- Floor of a robot hand: it carries the grip servo, two jaws and the cradle for a pipette.
- Datum: the servo's vertical axis and its lower face; x points forward.
- The servo has M2.5 threads at x = -7 and 28, 11 mm either side. Its front ends at x = 35.25, where the cradle's flat back lies against it. An 18 mm hub turns below it and drives a cam.
- The jaws swing close under this part on pivots at x = 23.5, 15.5 mm either side, held by M4 screws from below. A tie joins the pivots' lower ends.
- An M3 screw from below holds the cradle at x = 31.5.
- The hand's frame has two upright cheeks, 54 mm apart inside, with M3 clearance holes at x = 1 and 12, 3 mm below the datum face. The wrist tube ends at x = -14.
- Loads: 100 N on each jaw, 31.5 mm ahead of its pivot; at x = 55, 25 N upward as a tip is pressed on and 40 N downward as the hand's thumb presses the plunger.
- 150 a year.

The servo lies flat on top and the jaws swing flat below, so a flat aluminium plate serves. It is laser-cut, then drilled and tapped in a jig.

Threads set its 6 mm thickness. The cheeks' M3 screws enter the plate's edge, with 1.5 mm of metal above and below, and the pivots' M4 threads are 1.5 diameters deep. Strength asks less: beyond the front cheek screws, pressing the plunger bends it with 40 x 43 / (54 x 6² / 6) = 5.3 MPa.

The cam pushes each jaw's tail with 100 x 31.5 / 23.5 = 134 N. Each pivot therefore pulls outward with 234 N, partly taken by the tie. Even all of it gives only 234 / (4 x 6) = 10 MPa at the hole.

The servo's screws are countersunk from below, because the jaws sweep close under that face. An 18.8 mm hole clears the hub by 0.4 mm.

The plate fills the 54 mm between the cheeks. Its front is flush with the servo, so the cradle rests on both, and its rear stops 0.5 mm ahead of the wrist tube.

CAD program (OpenSCAD, mm):

```openscad
// Palm plate. The origin lies on the wrist's axis, at the arm's mid-height:
// the servo's axis is at x = 96 and its lower face at z = -30.

$fn = 96;
eps = 0.01;

PITCH_M3 = 0.5;
CLEAR_M2_5 = 2.9;
SMALL_TAIL = 35.25;
SMALL_HORN_D = 18;
SMALL_FACE_HOLES = [for (x = [7, -28], s = [1, -1]) [x, s * 11]];
WEB_X = 82;
FRAME_W = 54;
PALM_Z = -36;
PALM_T = 6;
PALM_SCREWS_X = [97, 108];
GRIP_X = 96;
PALM_FRONT = GRIP_X + SMALL_TAIL;
JAW_PIN = [119.5, 15.5];
CRADLE_SCREW = [127.5, 0];

side = FRAME_W / 2;

module through(d) {
    translate([0, 0, -eps]) cylinder(d = d, h = PALM_T + 2 * eps);
}

// Blind threads, with the tap drill's overrun.
module tapped(m, pitch, depth) {
    translate([0, 0, -eps]) {
        cylinder(d = m, h = depth + eps);
        cylinder(d = m - pitch, h = depth + 3 * pitch + eps);
    }
}

module countersunk(m, clear) {
    r = 1.12 * m;
    through(clear);
    translate([0, 0, -eps]) cylinder(r1 = r + eps, r2 = 0, h = r + eps);
}

module outline() {
    half = [[WEB_X + 0.5, 14], [93, side], [PALM_FRONT, side]];
    hull() {
        offset(r = 2) offset(delta = -2)
            polygon(concat(
                [for (p = half) [p.x, -p.y]],
                [for (i = [2:-1:0]) half[i]]
            ));
        // the front corners are tighter
        for (s = [1, -1])
            translate([PALM_FRONT - 1, s * (side - 1)]) circle(r = 1);
    }
}

module palm() {
    translate([0, 0, PALM_Z])
        difference() {
            linear_extrude(height = PALM_T) outline();

            translate([GRIP_X, 0, 0]) through(SMALL_HORN_D + 0.8);
            for (p = SMALL_FACE_HOLES)
                translate([GRIP_X - p.x, p.y, 0]) countersunk(2.5, CLEAR_M2_5);
            for (s = [1, -1])
                translate([JAW_PIN.x, s * JAW_PIN.y, 0]) through(4);
            translate(CRADLE_SCREW) through(3);
            for (s = [1, -1], x = PALM_SCREWS_X)
                translate([x, s * side, PALM_T / 2])
                    rotate([s * 90, 0, 0]) tapped(3, PITCH_M3, 7);
        }
}

palm();
```
